Between a servo's motor stage and its second stage turns a compound gear, at up to 9,240 rpm on a fixed, greased, hardened pin of 2.005 mm; this is its small half, passing on 0.034 N m at stall. From the gear's lower end, the large half is a wheel 1.2 mm thick whose hole has a 3.8 mm bore and 14 tooth-shaped slots, 4.40 mm over their ends and 0.04 mm narrower than a 14-tooth, module 0.3, +0.3 shift profile without backlash. The driven wheel has 50 teeth, module 0.3, shift -0.3, and lies 9.6 mm away at heights 3.7 to 5.2 mm, while thrust faces lie 0.05 mm below the lower end and at 5.4 mm. Yearly need: 1,500.

One set of 14 teeth does two jobs. Hobbed over the full 5.4 mm, it drives the next wheel at the top; at the bottom, over 1.2 mm, it is turned down to 4.44 mm and pressed into the wheel's slots. That is 0.04 mm tight over the tips and, as the teeth are cut 0.02 mm thin for backlash, 0.02 mm across the flanks, so the torque goes through teeth and needs no key.

The driving force is 0.034/0.0021 = 16 N. Over a 1.5 mm face with a form factor of 0.3 that is about 120 N/mm². 16MnCr5, case hardened on the running teeth, carries it and resists wear. The stub takes no case, so it can seat without cracking.

The bore is lapped to 2.015 mm after hardening, for 0.01 mm of play on the pin. About 0.8 mm of steel remains under the tooth roots.

The part in build123d (millimetres):

```python
"""First pinion."""

import math
from build123d import *

LEAD_IN = 0.2  # chamfer on the stub's end
PRESSURE_ANGLE = 20
BACKLASH = {0.3: 0.02, 0.4: 0.015, 0.5: 0.012}  # of each gear, by its module; with the play on the pins the output loses 0.5 degrees
PINION_1 = (0.3, 14, 0.3)
LIGHT_PRESS = 0.005
RUNNING_PLAY = 0.01
PIN_SEAT = 2  # the pins follow the smallest reamer
PIN_D = PIN_SEAT + LIGHT_PRESS
GEAR_BORE = PIN_D + RUNNING_PLAY  # lapped to a plug gauge once the gear is hardened and pressed together
WHEEL_1_T = 1.2
STUB_1 = (3.8, 4.4)
STUB_TIGHT = 0.04  # over the tips, more than the quench moves the wheel's hole; stub and hole take no case, so they seat as a knurl does, on tips and flanks
PINION_1_L = 5.4
TOOTH_EDGE = 0.1
UP = (Align.CENTER, Align.CENTER, Align.MIN)


def polar(radius, angle):
    return radius * math.cos(math.radians(angle)), radius * math.sin(math.radians(angle))


def tip_d(gear):
    module, teeth, shift = gear
    return module * (teeth + 2 + 2 * shift)


def root_d(gear):
    module, teeth, shift = gear
    return module * (teeth - 2.5 + 2 * shift)


def half_tooth(gear, radius):
    """Half the angle that an involute tooth takes at that radius."""
    module, teeth, shift = gear
    alpha = math.radians(PRESSURE_ANGLE)
    base = module * teeth / 2 * math.cos(alpha)
    local = math.acos(min(base / radius, 1))
    thickness = module * (math.pi / 2 + 2 * shift * math.tan(alpha)) - BACKLASH[module]
    return math.degrees(thickness / (module * teeth) + math.tan(alpha) - alpha - math.tan(local) + local)


def toothed(gear, inner=None, outer=None, thinner=0.0):
    """The outline of a spur gear with rounded roots, or cut off between two diameters; a tooth lies on +x."""
    module, teeth, _ = gear
    low, high = (inner or root_d(gear)) / 2, (outer or tip_d(gear)) / 2
    foot = low if inner else low + module / 4
    flank = [(r, half_tooth(gear, r) - math.degrees(thinner / 2 / r)) for r in (foot, (foot + high) / 2, high)]
    with BuildSketch() as outline:
        with BuildLine():
            for k in range(teeth):
                at, pitch = k * 360 / teeth, 360 / teeth
                rising = [polar(r, at - half) for r, half in flank]
                falling = [polar(r, at + half) for r, half in reversed(flank)]
                ThreePointArc(*rising)
                ThreePointArc(rising[-1], polar(high, at), falling[0])
                ThreePointArc(*falling)
                ThreePointArc(falling[-1], polar(low, at + pitch / 2), polar(foot, at + pitch - flank[0][1]))
        make_face()
    return outline.sketch


def turned(profile):
    """The half section of a round piece, from (diameter, height) corners."""
    with BuildSketch(Plane.XZ) as section:
        Polygon(*[(d / 2, z) for d, z in profile], align=None)
    return section.sketch


def blank(d, length, bore=0.0):
    """Profile of a plain gear blank with broken tooth ends."""
    return [(bore, 0), (d - 2 * TOOTH_EDGE, 0), (d, TOOTH_EDGE), (d, length - TOOTH_EDGE), (d - 2 * TOOTH_EDGE, length), (bore, length)]


def pinion_profile(gear, length, stub, stub_l):
    """The stub is at the bottom."""
    d, stub_d = tip_d(gear), stub[1] + STUB_TIGHT
    return [(GEAR_BORE, 0), (stub_d - 2 * LEAD_IN, 0), (stub_d, LEAD_IN), (stub_d, stub_l), (d, stub_l), *blank(d, length, GEAR_BORE)[3:]]


PINION_1_PROFILE = pinion_profile(PINION_1, PINION_1_L, STUB_1, WHEEL_1_T)


def tooth_gaps(gear):
    """What the hob takes from a blank."""
    outer = tip_d(gear) + TOOTH_EDGE / 2
    teeth = toothed(gear, outer=outer)
    with BuildSketch() as gaps:
        Circle(outer)
        add(teeth, mode=Mode.SUBTRACT)
    return gaps.sketch


profile = PINION_1_PROFILE
gear = PINION_1
face = PINION_1_L
broached = None
cup = None

section, gaps = turned(profile), tooth_gaps(gear)
with BuildPart() as part:
    revolve(section, Axis.Z)
    extrude(gaps, amount=face, dir=(0, 0, 1), mode=Mode.SUBTRACT)
    if cup:
        Cylinder(cup[0] / 2, cup[1], align=UP, mode=Mode.SUBTRACT)
    if broached:
        extrude(broached, amount=max(z for _, z in profile), dir=(0, 0, 1), mode=Mode.SUBTRACT)

result = part.part
```
